- Keeps the hand lever of an indoor busway switch on its shaft, and covers the slots in the lever's hub.
- Datum: the shoulders of two studs, 26 mm to either side of the shaft's axis. The shoulders are 12 mm across and stand 0.3 mm proud of the lever's outer face. M8 ends go on outward from there, for lock nuts 13 mm across flats.
- The shaft's journal is 10 mm in diameter and ends 3 mm outside the datum.
- The lever turns up to 33 degrees against the studs: 23 degrees to one side of their line and 10 to the other. Behind its hub lies a washer 30 mm across. The lever's two curved slots are 13 mm wide, on a radius of 26 mm.
- Room: a radius of 43 mm about the shaft, where the lever begins to bend outward.
- Load: a careless pull of 150 N on the lever's eye, which lies 194 mm from the shaft's axis and 16.5 mm outside the plane of the hub.
- 2,000 a year, in a sheet-metal shop.

The cap has to hold the lever without clamping it. It is bolted against the stud shoulders, which stand 0.3 mm proud, so the lever stays free however hard the nuts are pulled up.

- **Disc, 72 mm across.** The lever's slots reach 26 + 6.5 = 32.5 mm from the axis, so the rim covers them by 3.5 mm in every position. The width also helps against tilting. The worst pull is straight away from the box: the hub tips about the washer's far edge, 15 mm beyond the axis, and the rim holds it with 150 N x (194 + 15) / (36 + 15) = about 615 N.
- **3 mm thick.** The outer face ends level with the shaft. The 615 N act at most 16 mm from the nearer stud's axis, which is 9.3 mm beyond its nut. That makes 5.7 Nm, and on a strip only 20 mm wide about 190 MPa, against a yield of 355 MPa.
- **Holes.** The 10.3 mm bore clears the journal, and two 8.4 mm holes take the M8 ends.
- **S355, laser cut, zinc plated.** It is a flat part with three round holes, and 2,000 a year do not call for a blanking tool.

The part in FreeCAD (millimetres):

```python
"""Hub cap. Bolted to the studs, it keeps the lever on the shaft and covers its slots."""

import FreeCAD as App
import Part
from FreeCAD import Vector

PLATE = 3
PLAY = 0.3
NOTCH_R = 36
JOURNAL_D = 10
STUD_R = 26
STUD_THREAD = (8, 14)
JOURNAL_HOLE = JOURNAL_D + PLAY

cap = Part.makeCylinder(NOTCH_R, PLATE)
holes = [Part.makeCylinder(JOURNAL_HOLE / 2, PLATE + 2, Vector(0, 0, -1))]
for x in (STUD_R, -STUD_R):
    holes.append(Part.makeCylinder(STUD_THREAD[0] / 2 + 0.2, PLATE + 2, Vector(x, 0, -1)))

result = cap.cut(holes)
Part.show(result)
```
